One piston drives three gripper jaws through this part, which moves 8 mm up to push each jaw 6 mm outward, and pulls them back. Heights count from the piston's seat for the stem, jaws closed.

- Piston: 12 mm seat, 4 mm deep, with an O-ring of 11.5 mm inner diameter in a groove from 1 to 3; an M5 screw enters 7.5 mm from below.
- Body: 11.975 mm guide bore from 12 to 24.7, with an O-ring of 11.5 mm inner diameter; jaw channels 14 mm wide, floors at 25.
- Jaws, 120° apart: T-slots 8.2 × 2.8 mm behind 6.3 mm lips, throat 4.6 mm. They lean 36.9° toward the axis going up; the lips' faces nearest the axis are 5 mm from it at height 28.5.
- Above: plates at 40.5 with 9 mm gaps over the jaws, and a cover at 45.
- Loads at 8 bar: 1216 N push, 1126 N pull. One jaw may take it all, 1.6 kN sideways.
- Greased, dry air. 400 a year.

Stem and hooks both slide under load, so the piece is of 16MnCr5, turned from bar, its arms and hooks milled, then case hardened, ground and blackened.

The stem is 11.93 mm, with 0.045 mm of play, and has a lead-in for the seals. It is 25.5 mm long, so the arms stop 0.5 mm above the channel floors. A 0.8 mm radius joins it to them.

Three arms, 8 mm wide and 8 mm high, pass through the 9 mm gaps between the plates. Each ends in a hook 2.76 mm thick, with 0.04 mm of play in its slot. The web is 4.2 mm wide. If one jaw takes the whole pull, it carries 1126 / sin 36.9° = 1877 N, which both pulls and bends it. Beside the hub it is 6.8 mm high: 1501 N outward over 28.6 mm² gives 53 MPa, and 1126 N upward, 5.7 mm away, over 4.2 × 6.8² / 6 = 32.4 mm³ gives 198 MPa, together about 250 MPa at its underside. The whole push bends it the other way, to about 315 MPa in compression there. The core yields at about 600 MPa, so the web holds.

The hub is 1.2 mm lower than the hooks, so it stays 0.2 mm under the plates at full stroke. Chamfers on the hooks lead them into the jaws. Radii of 10 mm join the arms.

CAD program (CadQuery, mm):

```python
"""Wedge."""

from math import atan, cos, degrees, hypot, radians, sin, tan
import cadquery as cq

PITCH, TAP_MOUTH = {3: 0.5, 4: 0.7, 5: 0.8}, {3: 3.4, 4: 4.6, 5: 5.4}
TAP_LEAD, CHIP_ROOM = 3, 2  # in pitches: the tap's tip goes past the full thread, and the drill past the tap


def blind_thread(size, full):
    """A blind tapped hole whose thread is fully cut to the given depth."""
    pitch = PITCH[size]
    reach = full + TAP_LEAD * pitch
    return round(size - pitch, 1), round(reach + CHIP_ROOM * pitch, 2), size, round(reach, 2), TAP_MOUTH[size]


ANODISE = 0.025
STEM_PLAY = 0.045
JAWS = (0, 120, 240)
JAW_STROKE, PISTON_STROKE = 6, 8
RAMP = degrees(atan(JAW_STROKE / PISTON_STROKE))  # slant of the hooks from the main axis
SCALLOPS = tuple(a + 60 for a in JAWS)
CHANNEL_Z = 36
STEM_BORE = 12
COVER_SUNK = 0.1
STOP_H = 6.9
PISTON_Z = COVER_SUNK + STOP_H
STEM_SEAT_Z = 4
PISTON_SCREW_L = 10
SCREW_ROOM_H = 1.5
JAW_FACE = 34.5
JAW_L = 29.5
RAMP_TOP = 3.5
LIP_T = 6.3
SLOT_T = 2.8
WEDGE_Z, WEDGE_GAP = PISTON_Z + STEM_SEAT_Z, 0.5  # closed, its arms stand this far above the channels' floors
STEM_D, STEM_L = STEM_BORE - ANODISE - STEM_PLAY, CHANNEL_Z + WEDGE_GAP - WEDGE_Z
STEM_LEAD = (0.5, 0.9)
STEM_ROOT = 0.8  # radius from the stem into the arms
WEDGE_D, WEDGE_T, ARM_W, ARM_FILLET = 36, 8, 8, 10
WEB_W, HOOK_PLAY, LIP_ROOM = 4.2, 0.04, 0.3
HOOK_NOSE, HUB_STEP, HOOK_CHAMFER = 10, 1.2, 0.5  # the hooks stand above the hub, and their ends lead into the T-slots
STEM_THREAD = blind_thread(5, PISTON_SCREW_L - STEM_SEAT_Z + SCREW_ROOM_H)


def turned(point, angle):
    """A point of the XY plane, turned about the main axis."""
    x, y = point
    c, s = cos(radians(angle)), sin(radians(angle))
    return x * c - y * s, x * s + y * c


def ramp_plane(x, z):
    """Square to the ramp: X points from the jaw's slanted face into the jaw, Z up the ramp."""
    c, s = cos(radians(RAMP)), sin(radians(RAMP))
    return cq.Plane(origin=(x, 0, z), xDir=(c, 0, s), normal=(-s, 0, c))


WEDGE_RAMP = ramp_plane(JAW_FACE - JAW_L, CHANNEL_Z + RAMP_TOP - WEDGE_Z)


def drilled(drill, depth, size=0, reach=0, mouth=0, point=118):
    """The room a drilled or tapped hole takes, from the origin toward -Z."""
    r = (size or drill) / 2
    mouth = max(mouth / 2, r)
    tip_length = drill / 2 / tan(radians(point / 2))
    points = [(0, 0.1), (mouth + 0.1, 0.1) if mouth > r else (r, 0.1), (r, r - mouth)]
    if size:
        points += [(r, -reach), (drill / 2, -reach)]
    points += [(drill / 2, -depth), (0, -depth - tip_length)]
    return cq.Workplane("XZ").polyline(list(dict.fromkeys(points))).close().revolve(360, (0, 0), (0, 1))


r = STEM_D / 2

# Three arms
star = []
for a in JAWS:
    star += [turned((WEDGE_D, -ARM_W / 2), a), turned((WEDGE_D, ARM_W / 2), a)]
    star.append(turned((ARM_W / 2 / sin(radians(60)), 0), a + 60))
arms = cq.Workplane("XY", origin=(0, 0, STEM_L - STEM_ROOT))
wedge = (
    arms.polyline(star).close().extrude(STEM_ROOT + WEDGE_T)
    .edges("|Z").filter(lambda e: hypot(e.Center().x, e.Center().y) < ARM_W).fillet(ARM_FILLET)
    .intersect(cq.Workplane("XY", origin=(0, 0, STEM_L - STEM_ROOT)).circle(WEDGE_D / 2).extrude(STEM_ROOT + WEDGE_T))
)

# Their undersides run into the stem with a radius
under = (
    cq.Workplane("XZ")
    .moveTo(r, 0)
    .lineTo(r, STEM_L - STEM_ROOT)
    .tangentArcPoint((r + STEM_ROOT, STEM_L), relative=False)
    .lineTo(WEDGE_D, STEM_L)
    .lineTo(WEDGE_D, 0)
    .close()
    .revolve(360, (0, 0), (0, 1))
)
wedge = wedge.cut(under)

# Lead-in of the hooks: chamfered sides, and an upright nose where the hub is stepped down
wedge = wedge.faces(">Z").edges().chamfer(HOOK_CHAMFER)
hub = (
    cq.Workplane("XY", origin=(0, 0, STEM_L + WEDGE_T))
    .polyline([turned((2 * HOOK_NOSE, 0), a) for a in SCALLOPS])
    .close()
    .extrude(-HUB_STEP)
)
wedge = wedge.cut(hub)

# On each arm the hook's back, and a groove on either side for the jaw's lips
hook = (
    cq.Workplane(WEDGE_RAMP)
    .pushPoints([(LIP_T + SLOT_T - HOOK_PLAY / 2, 0)])
    .rect(WEDGE_T, 2 * ARM_W, centered=(False, True))
    .pushPoints([(-LIP_ROOM, side * (WEB_W + ARM_W) / 2) for side in (1, -1)])
    .rect(LIP_ROOM + LIP_T + HOOK_PLAY / 2, ARM_W, centered=(False, True))
    .extrude(2 * WEDGE_T, both=True)
)
for a in JAWS:
    wedge = wedge.cut(hook.rotate((0, 0, 0), (0, 0, 1), a))

# Stem with a lead-in for its seals, and the piston screw's thread
stem = (
    cq.Workplane("XZ")
    .polyline([(0, 0), (r - STEM_LEAD[0], 0), (r, STEM_LEAD[1]), (r, STEM_L), (0, STEM_L)])
    .close()
    .revolve(360, (0, 0), (0, 1))
)
wedge = wedge.union(stem).cut(drilled(*STEM_THREAD).rotate((0, 0, 0), (1, 0, 0), 180))

result = wedge
```
